- Guides two current brushes against a turning copper disc and insulates them from the machine. Each carries up to 150 A of welding return.
- Datum: the flat steel lid it hangs from, centred on the spindle. Four M6 nuts in the lid, 66 mm to each side and 34 mm to front and rear.
- Disc: 100 mm across, its brush face 12.5 mm below the lid, up to 8.2 rpm.
- Brushes: 32 mm round, 36 mm long, centred 33 mm to each side. Springs below them work at 21.5 mm length, and 10 mm of wear is allowed.
- A copper bar, 34 mm wide, closes the bottom and is screwed on 64 mm to each side. A 16 mm screw head stands on it at the centre.
- Warmth and conductive brush dust.
- 60 a year.

It has to insulate, stay stiff when warm and hold a thread, so it is milled from phenolic laminate. A moulded holder would need a tool that 60 a year can't repay.

The height adds up from the parts inside: 12.5 mm to the brush face, 36 mm of brush and 21.5 mm of spring make 70 mm.

The disc runs in a channel 110 mm wide and 20 mm deep, 5 mm clear at each side. The channel is open front and rear, so heat and dust can leave. From a brush to the lid, the path over the laminate is about 26 mm.

The brush bores are 32.2 mm. A new brush is guided over 28.5 mm, and over 18.5 mm after full wear. A 30 mm hole between them clears the screw head.

The block is 152 × 88 mm. Its long fixing screws stand near the corners, where their 12 mm washers leave 11 mm of laminate to the live bar.

The model, in build123d:

```python
"""Brush holder. Its bottom, which the copper bar closes, lies on z = 0; its top meets the lid at z = 70."""

from build123d import *

BRUSH_D = 32
BRUSH_X = 33
BRUSH_PLAY = 0.2
HOLDER_L, HOLDER_W, HOLDER_H, HOLDER_POCKET, CHANNEL_W, CHANNEL_H = 152, 88, 70, 30, 110, 20
HOLDER_SCREWS = [(x, y) for x in (-66, 66) for y in (-34, 34)]
BAR_SCREW_X = 64
BAR_THREAD = 15
CLEAR = {5: 5.5, 6: 6.6, 8: 9, 10: 11}  # ISO 273 medium
LEAD_IN = 0.8  # chamfer at the mouth of a milled bore
UP = (Align.CENTER, Align.CENTER, Align.MIN)
DOWN = (Align.CENTER, Align.CENTER, Align.MAX)
CUT = Mode.SUBTRACT
BRUSHES, BAR_SCREWS = [(-BRUSH_X, 0), (BRUSH_X, 0)], [(-BAR_SCREW_X, 0), (BAR_SCREW_X, 0)]

with BuildPart() as holder:
    Box(HOLDER_L, HOLDER_W, HOLDER_H, align=UP)
    with Locations((0, 0, HOLDER_H)):
        Box(CHANNEL_W, HOLDER_W, CHANNEL_H, align=DOWN, mode=CUT)
    with BuildSketch():
        with Locations(*BRUSHES):
            Circle((BRUSH_D + BRUSH_PLAY) / 2)
        Circle(HOLDER_POCKET / 2)  # room for the screw head on the copper bar
        with Locations(*HOLDER_SCREWS):
            Circle(CLEAR[6] / 2)
    extrude(amount=HOLDER_H, mode=CUT)
    with Locations(*BRUSHES):
        Cone((BRUSH_D + BRUSH_PLAY) / 2 + LEAD_IN, (BRUSH_D + BRUSH_PLAY) / 2, LEAD_IN, align=UP, mode=CUT)
    with Locations(*BAR_SCREWS):
        Cylinder(6 / 2, BAR_THREAD + 4, align=UP, mode=CUT)  # M6

result = holder.part
```
